Seal the screw cap on the filler of a 16 L crop-spray tank. The neck ends in a flat rim, 78 mm inside and 90 mm outside, with a thread of 4 mm pitch. Inside the cap, a flat roof lies over a recess 90.6 mm in diameter.

The tank is vented, so the seal holds back only splashing liquid, in flight and on rough landings. Users tighten the cap by hand, often with gloves on, several times an hour. The seal must stay in the cap when that comes off, because a lost one ends the day's work. It touches water-based pesticides and liquid fertiliser. 120 a year.

Water-based chemicals and hand force point to a soft flat ring of EPDM. It is cut from 2 mm sheet by laser, so 120 a year need no mould.

The bore is 78 mm, the same as the neck's mouth, so the ring covers the full 6 mm width of the rim and doesn't narrow the filler. Outside it measures 91.2 mm, 0.6 mm more than the cap's recess. It is pressed in and stays there when the cap comes off, without glue.

A squeeze of 0.3 mm, or 15%, is enough for splashes. With a 4 mm pitch that takes 0.3 / 4 x 360 = 27 degrees of turn after first touch. The turn is short, but the torque is too much for a gloved hand. Even soft EPDM of 40 Shore A, with a modulus of about 1.6 MPa, needs 0.15 x 1.6 = 0.24 MPa over the rim's 1583 mm2, or 380 N. With friction of 0.2 in the thread and 0.3 under the ring, each newton takes about 22 N mm, which makes 8.4 N m. Where friction keeps the rubber from spreading, it is up to 3.6 times as much.

A gloved hand gives about 5 N m. That presses the ring on the rim with 230 N, or 0.14 MPa, and squeezes it by 0.05 to 0.18 mm. A splash at 3 m/s presses with only 1000 x 3^2 / 2 = 4500 Pa, or 0.0045 MPa, so the smaller squeeze still holds it, provided that the ring touches all round. The sheet must therefore be 40 Shore A, and the rim flat within 0.05 mm; chalk on the rim shows any gap.

CAD program (build123d, mm):

```python
"""Filler seal."""

import math
from build123d import *

NECK_D = 90
NECK_MOUTH = 78
SEAL_T = 2


def outline(points, plane=Plane.XY):
    """A flat face through corners (x, y) or (x, y, radius)."""
    flat, ends = [Vector(p[0], p[1]) for p in points], []
    for k, p in enumerate(points):
        here = flat[k]
        if len(p) < 3 or not p[2]:
            ends.append((here, None, here))
            continue
        a, b = (flat[k - 1] - here).normalized(), (flat[(k + 1) % len(flat)] - here).normalized()
        half = math.acos(a.dot(b)) / 2
        ends.append((here + a * (p[2] / math.tan(half)), here + (a + b).normalized() * (p[2] / math.sin(half) - p[2]), here + b * (p[2] / math.tan(half))))
    edges = []
    for k, (start, middle, end) in enumerate(ends):
        if middle is not None:
            edges.append(Edge.make_three_point_arc(start, middle, end))
        if (ends[(k + 1) % len(ends)][0] - end).length > 1e-6:
            edges.append(Edge.make_line(end, ends[(k + 1) % len(ends)][0]))
    face = Face(Wire(edges))
    return plane * (face if face.normal_at().Z > 0 else -face)


def turned(points, axis=Axis.Z, mode=Mode.ADD):
    """Revolves a profile of (diameter, position[, radius]) about the x or z axis."""
    plane = Plane.XZ if axis == Axis.Z else Plane.YX
    revolve(outline([(p[0] / 2, *p[1:]) for p in points], plane), axis, mode=mode)


def ring(bore, outside, height):
    with BuildPart() as part:
        turned([(bore, 0), (outside, 0), (outside, height), (bore, height)])
    return part.part


FILLER_SEAL = (NECK_MOUTH, NECK_D + 1.2, SEAL_T)

result = ring(*FILLER_SEAL)
```
